Along the back of each finger of a therapy glove runs a flexible strip that must keep its length while an air bellows above it grows. This is its repeating piece: one every 20 mm, joined to the next of its kind, 420,000 a year. Measure from the middle of a clip and from the cloth's upper face. The rigid clip is 8 mm long and 16 mm wide. Its two legs, 1.2 mm thick, stand 1.3 mm above the cloth and have hooks 0.8 mm proud, whose tops rise from 1.3 to 1.6 mm above the foot; the clip must snap in from above and resist a lift of 10 N. The bellows' folds, 19.5 mm in diameter, pass with their axis at 13 mm. Between clips the strip bends by up to 43° one way and 8° the other, under 26 N of tension. Neighbouring fingers leave 23 mm of width.

The piece has to bend freely between clips yet hold each clip firmly, so I mould a thin web and a stiff socket together in TPU of 90 Shore A. The web is 20.5 × 1.3 mm: 26 N gives about 1 MPa. It flexes over 9.4 mm, where 43° strains its faces by 0.65 × 0.75 / 9.4 = 5%.

A weld at the edge of the bend would peel. The web therefore runs on under the socket behind as its floor, forked round a dovetail 7 mm wide at the root and 10 mm at the end, and is lap-welded there. It also carries that socket's front wall, so it flexes between two walls moulded with it.

The socket is 4.4 mm high and hollowed for the folds. Its roof is raked like the hooks, so a pull draws them in. A 0.7 mm plate between the legs gives the weld its area, and stands 1 mm clear of each leg, which swings in as its hook passes.

CAD program (CadQuery, mm):

```python
"""Strip link. x = 0 is the middle of its clip, here called a collar, and z = 0 the cloth's upper face; x runs toward the fingertip."""

import math
import cadquery as cq

PITCH = 20
FOLD = 3
FOLDS = 4
CREST_D = 19.5
AXIS_HEIGHT = 13  # over the fabric
COLLAR_LENGTH = PITCH - FOLDS * FOLD
COLLAR_WIDTH = 16
COLLAR_WALL = 1.2
HOOK = 0.8
HOOK_HEIGHT = 1.6
HOOK_RAKE = 0.3  # a collar's hook rises so much toward its tip, and the socket's roof with it
SHUT_OFF = 4  # degrees at which a mould's halves shut on each other
PLAY = 0.1  # where one of the two is soft
HARD_PLAY = 0.2  # between two rigid mouldings
STRIP_WIDTH = 20.5
STRIP_THICK = 1.3
SOCKET_HEIGHT = 4.4
SOCKET_WALL = 1.3
SOCKET_LAP = 0.7  # the plate between a collar's legs, to which the next link is welded
LEG_ROOM = 1  # between that plate and each leg, which swings in while its hook passes the roof
DOVETAIL = (7, 10, 6)  # width at its root and at its end, and length
SOCKET_END = COLLAR_LENGTH / 2 + SOCKET_WALL
LAP_END = (COLLAR_LENGTH + PLAY) / 2


def socket():
    """A socket without its pockets; it is hollowed where the folds pass over it."""
    folds = (
        cq.Workplane("YZ", origin=(-SOCKET_END, 0, AXIS_HEIGHT))
        .circle(CREST_D / 2 + HARD_PLAY)
        .extrude(2 * SOCKET_END)
    )
    return (
        cq.Workplane("XY")
        .box(2 * SOCKET_END, STRIP_WIDTH, SOCKET_HEIGHT, centered=(True, True, False))
        .edges("|Z").fillet(1)
        .faces(">Z").edges().fillet(0.7)
        .cut(folds)
    )


def fork(end):
    """The tail of a link, from under the socket behind it, at x = 0, as far as end; it is forked round that link's dovetail."""
    (root, wide, length), start = DOVETAIL, -COLLAR_LENGTH / 2 - PLAY
    half = [(end, STRIP_WIDTH / 2), (start, STRIP_WIDTH / 2), (start, root / 2), (start + length, wide / 2)]
    return (
        cq.Workplane("XY")
        .polyline(half + [(x, -y) for x, y in reversed(half)])
        .close()
        .extrude(STRIP_THICK)
    )


def socket_pocket():
    """The room under a socket's roof: for the collar's feet and the tail of the next link."""
    plate, side, lip = COLLAR_WIDTH / 2 - COLLAR_WALL - LEG_ROOM, (COLLAR_WIDTH + PLAY) / 2, STRIP_THICK + HOOK_HEIGHT + PLAY
    lean = (lip - STRIP_THICK) * math.tan(math.radians(SHUT_OFF))
    feet = (
        cq.Workplane("YZ")
        .polyline([(plate, STRIP_THICK), (side + HOOK, STRIP_THICK), (side + HOOK, lip + HOOK_RAKE), (side, lip), (plate + lean, lip)])
        .close()
        .extrude(COLLAR_LENGTH / 2 + PLAY, both=True)
        .mirror("XZ", union=True)
    )
    return fork(SOCKET_END + 1).union(feet)


# The socket's front wall belongs to the next link
beyond_lap = (
    cq.Workplane("YZ", origin=(LAP_END, 0, 0))
    .rect(2 * STRIP_WIDTH, 4 * SOCKET_HEIGHT)
    .extrude(PITCH)
)
collar_room = (
    cq.Workplane("XY", origin=(0, 0, STRIP_THICK + SOCKET_LAP))
    .rect(COLLAR_LENGTH + PLAY, COLLAR_WIDTH + PLAY)
    .extrude(SOCKET_HEIGHT)
)

result = (
    fork(PITCH + LAP_END)
    .translate((-PITCH, 0, 0))
    .union(socket().cut(beyond_lap))
    .union(socket().intersect(beyond_lap).translate((-PITCH, 0, 0)))
    .cut(socket_pocket())
    .cut(collar_room)
)
```
